Slack chain tends to stay on a hoist's wheel and jam. This part has to lift it off.

Take (rearward, up) from the load chain at wheel height. The wheel turns about (24, 0) and has a middle groove 7 mm wide with its floor 29 mm across. Every second link, 17 mm wide, stands in that groove. The loaded side runs vertically at 0. The slack side leaves through (46.5, 8.2) and slants 20° rearward on its way down.

Between the two sides the chain guide leaves a gap 6.5 mm wide, centred on the groove and open down to -54.5. An M6 screw crosses it at (22, -45) and unhardened 6 mm dowels (ISO 2338) at (30, -35) and (45, -45).

If a link sticks, the drive can push with 9.5 kN until it trips. Dust and grit are normal. We build 600 hoists a year with one each.

A flat piece is enough, because everything it touches lies in one plane. It is laser cut from 6 mm wear steel of 450 HB, which needs no hardening afterwards. That leaves 0.25 mm each side in the guide and 0.5 mm in the wheel's groove.

The top is cut to a radius of 15.2 mm about the wheel, 0.7 mm off the groove's floor. On the slack side this arc and the slanting edge end in a nose about 2.5 mm wide that reaches under the standing links and peels them off. That edge runs 9.5 mm from the slack side's middle and the front edge 9.5 mm from the loaded side's, so each link passes with 1 mm.

The screw's hole is 6.6 mm; the dowels' holes are 6.1 mm and drilled in a jig. A jam at the nose also turns the piece. A link wedged there can push square to the slanting edge, 32.7 mm from the middle between the dowels, which stand only 18.03 mm apart. The turning alone loads each dowel with 9,500 x 32.7 / 18.03 = 17.2 kN; with its half of the push, one takes about 21.2 kN in double shear: 21,200 / (2 x 28.3) = 375 MPa. Unhardened dowels can shear from about 240 MPa, so they don't hold this jam. Before any are built, both must be changed to hardened dowels of the same size, ISO 8734 6 x 30, which bear more than twice that stress.

The model, in CadQuery:

```python
"""Stripper. Its nose stands in the wheel's groove and peels the slack side off."""

import math
import cadquery as cq


def polar(radius, angle, centre=(0, 0)):
    return centre[0] + radius * math.cos(math.radians(angle)), centre[1] + radius * math.sin(math.radians(angle))


SLACK_SLANT = 20  # degrees from vertical, rearward on the way down
WHEEL_AXIS = (24, 0)  # y, z
GUIDE_BOX = (-17, 92, -54.5, 41)  # y0, y1, z0, z1 of the chain guide
STANDING_WAY = (19, 3.25)
GUIDE_SCREWS = [(-7, 30), (81, 30), (81, -22), (22, -45)]
STRIPPER, STRIPPER_NOSE_R, STRIPPER_PINS = 6, 15.2, [(30, -35), (45, -45)]


def slack_line(z, aside=0.0):
    """Where the slack side passes that height, `aside` of its middle toward the rear."""
    y0, z0 = polar(WHEEL_AXIS[0] + aside, SLACK_SLANT, WHEEL_AXIS)
    return y0 + (z0 - z) * math.tan(math.radians(SLACK_SLANT)), z


half, nose = STANDING_WAY[0] / 2, -9
stripper = (
    cq.Workplane("YZ")
    .polyline([(half, GUIDE_BOX[2]), slack_line(GUIDE_BOX[2], -half), slack_line(nose + 5, -half), (WHEEL_AXIS[0], nose), (half, nose)])
    .close()
    .extrude(STRIPPER / 2, both=True)
    .copyWorkplane(cq.Workplane("YZ", origin=(STRIPPER / 2, 0, 0)))
    .pushPoints([WHEEL_AXIS])
    .circle(STRIPPER_NOSE_R)
    .cutThruAll()
)
for at, d in ((GUIDE_SCREWS[3:], 6.6), (STRIPPER_PINS, 6.1)):
    stripper = (
        stripper.copyWorkplane(cq.Workplane("YZ", origin=(STRIPPER / 2, 0, 0)))
        .pushPoints(at)
        .hole(d)
    )

result = stripper
```
